This part holds a track gearmotor of 1.6 kg off the hull's inner wall, with its pinion between part and wall. Use the motor's axis as datum, x away from the driven gear.

Three posts with M5 screws through them stand at (55, 0) and (32.3, ±44.5); the part rests on their ends. The motor comes from the other side. It has a pilot of 32 mm diameter, 3 mm long, and four M5 threads on a 24 mm radius at 45 degrees. A flat gear cover lies against the post side, so nothing may stand out there.

Peak motor torque is 49 N m at a pinion pitch radius of 45 mm. Floor and lid are at y = ±54. An upright foam seal presses on the motor side between x = -31 and -32.5, over as much of that height as you can give it. We need ten a year.

At peak the teeth push with 49 / 0.045 = 1,090 N, and the plate has to hold the pinion in mesh against that. I cut it by laser from 4 mm 6061. That takes the motor's 3 mm pilot whole, in a hole of 32.2 mm, so the pilot centres the motor. Its four screws clamp it and keep it from turning: at peak that is 49 / (4 x 0.024) = 510 N each.

The four motor screws are countersunk from the post side and leave that face flat for the gear cover. The posts' holes are 5.5 mm.

The outline follows its neighbours. Toward the driven gear it ends in a straight edge at x = -33, which just carries the foam seal. That edge is 106 mm tall and leaves 1 mm to floor and lid. On the other side the plate narrows to a rounded point round the outermost post, since nothing beyond it needs support. It is symmetrical about x, so one plate serves left and right: turned over about x for the other side, it still has its countersinks toward the posts.

The model, in CadQuery:

```python
"""Motor plate."""

from math import cos, radians, sin
import cadquery as cq

CLEARANCE = {2.5: 2.9, 3: 3.4, 4: 4.5, 5: 5.5, 6: 6.6}
SINK = 2.24                     # countersink across, in screw diameters (ISO 10642)
POST_R = 55
POST_ANGLES = (-54, 0, 54)
MOTOR_PLATE_T = 4
GEARMOTOR_SCREW_R = 24
GEARMOTOR_PILOT_D = 32


def polar(r, angle, centre=(0, 0)):
    return (centre[0] + r * cos(radians(angle)), centre[1] + r * sin(radians(angle)))


def outline(corners, thickness):
    """A plate from a polygon of (x, y, corner radius)."""
    plate = cq.Workplane("XY").polyline([c[:2] for c in corners]).close().extrude(thickness)
    for x, y, radius in corners:
        if radius:
            corner = cq.selectors.NearestToPointSelector((x, y, thickness / 2))
            plate = plate.edges("|Z").edges(corner).fillet(radius)
    return plate


POSTS = [polar(POST_R, a) for a in POST_ANGLES]


def make_motor_plate():
    plate = outline([(-33, -53, 1), (38, -53, 6), (65, 0, 8), (38, 53, 6), (-33, 53, 1)], MOTOR_PLATE_T)
    return (
        plate
        .faces(">Z").workplane(origin=(0, 0, 0))
        .hole(GEARMOTOR_PILOT_D + 0.2)
        .faces("<Z").workplane(origin=(0, 0, 0))
        .polarArray(GEARMOTOR_SCREW_R, 45, 360, 4)
        .cskHole(CLEARANCE[5], SINK * 5, 90)
        .faces(">Z").workplane(origin=(0, 0, 0))
        .pushPoints(POSTS)
        .hole(CLEARANCE[5])
    )


result = make_motor_plate()
```
